Two rear arms of a folding drone need hinge pins that can be fitted from above after the arms are in place. One piece does this for both sides.
Datum in mm: x from the mid-plane, y from midway between the rotors, z from the ground.
- Hinge axes at (±36.0, 62.6). Each arm's ring lies between z 31 and 39; its bore is 7.0, relieved over 140° to radius 4.8 for a stop, centred on the line from hinge to rotor. Swing: 100° forward, from 12° aft of straight out.
- Below each ring the hull offers a spigot, 3.9 diameter and 1.2 high, from z 30.95, with a 1.7 screw coming up through it.
- Hull tubes end at z 39.2. Screws rise into this piece at (±24.2, 55.0), and pass through it into the canopy at (±24.2, 70.2).
- The canopy's skirt is at z 42 above the hinges. Inside it the roof is at z 45.2 over the forward screws and 44.7 at x ±32.
- Landing: 15 N upward, 52.9 from a hinge.
- Dry outdoor use, 0 to 40 °C. Yearly need: 100,000.

A landing brings 15 N × 52.9 mm = 0.79 N m to one hinge. Over the ring's 8 mm height that is a pair of side forces of about 99 N, so each post must be held at top and bottom.

I mould both posts hanging from one ABS plate. They are 6.8 mm across, which leaves 0.2 mm of play in the bore, and their lower ends have sockets that drop over the hull's spigots. A screw from below then draws each post down. A 40° key on the post meets the ends of the arm's 140° relief and stops it after 100°.

The plate is only 1 mm thick. A rib runs from post to post to stiffen it, and the lugs round the posts are 2.75 mm thick, ending 0.05 mm under the canopy's skirt. Two bosses, 5.6 mm high, give the forward screws their thread; the other two holes are plain, so the canopy's screws clamp the yoke as well.

CAD program (CadQuery, mm):

```python
"""Rear yoke."""

import math
import cadquery as cq

WALL = 1.0
DRAFT = 1.0  # walls
BOSS_DRAFT = 0.6  # bosses, ribs and cores
BODY_PILOT = 1.3
BODY_CLEAR = 1.9
BOSS_D = 3.6
PILOT_GRIP = 3
ROTOR_X, ROTOR_Y = 80, 72
SWEEP = 12  # the open arms lean this far fore and aft
REAR_ARM = 45
REAR_FOLD = 100
REAR_HINGE = (ROTOR_X - REAR_ARM * math.cos(math.radians(SWEEP)), ROTOR_Y - REAR_ARM * math.sin(math.radians(SWEEP)))
SKIRT_Z = 42
YOKE_Z = 39.2
TUBE_BORE = 3.7
POST_D = 6.8
RING_Z = 31
COLLAR_Z = RING_Z - 0.05
SPIGOT = (3.9, 1.2)
KEY_R, KEY_ANGLE = 4.7, 40  # the post's key stops the arm, open and folded
SPRING_BACK = 8.9
SPRING_REST = 7.6
LUG_R, LUG_DISH = 8.2, 7.4
REAR_TUBES = [(REAR_HINGE[0] - SPRING_BACK - TUBE_BORE / 2 - WALL - 0.06, REAR_HINGE[1] + s * SPRING_REST) for s in (-1, 1)]  # the hull's screw tubes on the +x side, the forward one first


def polar(r, angle):
    return r * math.cos(math.radians(angle)), r * math.sin(math.radians(angle))


def post(at, root, tip, d, draft=BOSS_DRAFT):
    """A boss or a core pin along z, d across at its tip."""
    high = abs(tip - root)
    (z0, r0), (_, r1) = sorted([(root, d / 2 + high * math.tan(math.radians(draft))), (tip, d / 2)])
    return cq.Workplane(obj=cq.Solid.makeCone(r0, r1, high, cq.Vector(*at, z0)))


def pilot(at, mouth, end, d):
    """A hole along z with a lead-in at its mouth; it is straight where it grips, and drafted beyond."""
    r, high = d / 2, end - mouth
    return (
        cq.Workplane("XZ", origin=(*at, mouth))
        .polyline([
            (0, 0),
            (r + 0.3 * math.tan(math.radians(35)), 0),
            (r, 0.3),
            (r, PILOT_GRIP),
            (r - (high - PILOT_GRIP) * math.tan(math.radians(BOSS_DRAFT)), high),
            (0, high),
        ])
        .close()
        .revolve(360, (0, 0, 0), (0, 1, 0))
    )


def keyed(root, tip, span):
    """A hinge post whose key points to +x."""
    high = root - tip
    sector = [(0, 0), polar(9, -span / 2), polar(9, span / 2)]
    back = high * math.tan(math.radians(BOSS_DRAFT)) / math.sin(math.radians(span / 2))  # drafts both flanks
    flanks = (
        cq.Workplane("XY", origin=(0, 0, tip))
        .polyline(sector).close()
        .workplane(offset=high)
        .polyline([(x - back, y) for x, y in sector]).close()
        .loft(ruled=True)
    )
    key = post((0, 0), root, tip, 2 * KEY_R).intersect(flanks)
    return post((0, 0), root, tip, POST_D).union(key)


def hinge_post(root, tip):
    """The post with a lead-in, and a socket for the spigot that holds its free end."""
    body = keyed(root, tip, KEY_ANGLE).faces("<Z").edges().chamfer(0.4)
    return body.cut(post((0, 0), tip, tip + SPIGOT[1] + 0.15, SPIGOT[0] + 0.07, DRAFT))


def make_rear_yoke():
    hx, hy = REAR_HINGE
    plate = (
        cq.Workplane("XY", origin=(0, 0, YOKE_Z))
        .polyline([(0, hy - 4), (16, hy - 4), (21, hy - 11.6), (hx - 8, hy - 11.6), (hx - 8, hy + 11.3), (21, hy + 11.3), (16, hy + 4), (0, hy + 4)])
        .mirrorY()
        .extrude(WALL)
    )
    # rib from post to post
    rib = (
        cq.Workplane("XY", origin=(0, hy, YOKE_Z + WALL))
        .rect(2 * (hx - LUG_DISH / 2 - 0.3), 1.9)
        .extrude(5.3 - WALL, taper=BOSS_DRAFT)
    )

    corners = [(hx - 8.6, hy - 11.7), (hx + LUG_R, hy - LUG_R + 0.6), (hx + LUG_R, hy + LUG_R - 0.2), (hx - 8.6, hy + 11.5)]
    lug = (
        cq.Workplane("XY", origin=(0, 0, YOKE_Z))
        .placeSketch(cq.Sketch().polygon([*corners, corners[0]]).vertices(">X").fillet(LUG_R - 1))
        .extrude(SKIRT_Z - 0.55 - YOKE_Z, taper=6)
        .faces(">Z").wires().toPending()
        .extrude(0.5, taper=45)
    )
    hinge = (
        hinge_post(YOKE_Z, COLLAR_Z)
        .rotate((0, 0, 0), (0, 0, 1), SWEEP - REAR_FOLD / 2)
        .translate((hx, hy, 0))
    )
    side = lug.union(hinge).union(post(REAR_TUBES[0], YOKE_Z, YOKE_Z + 5.6, BOSS_D))

    holes = (
        pilot(REAR_TUBES[0], YOKE_Z, YOKE_Z + 5.6, BODY_PILOT)
        .union(post(REAR_HINGE, SKIRT_Z, SKIRT_Z - 0.7, LUG_DISH - 0.8, 30))
        .union(pilot(REAR_HINGE, COLLAR_Z + SPIGOT[1] + 0.15, YOKE_Z + 1, BODY_PILOT))
        .union(cq.Workplane("XY", origin=(*REAR_TUBES[1], YOKE_Z)).circle(BODY_CLEAR / 2).extrude(SKIRT_Z - YOKE_Z))
    )

    return (
        plate.union(rib)
        .union(side)
        .union(side.mirror("YZ"))
        .cut(holes)
        .cut(holes.mirror("YZ"))
    )


result = make_rear_yoke()
```
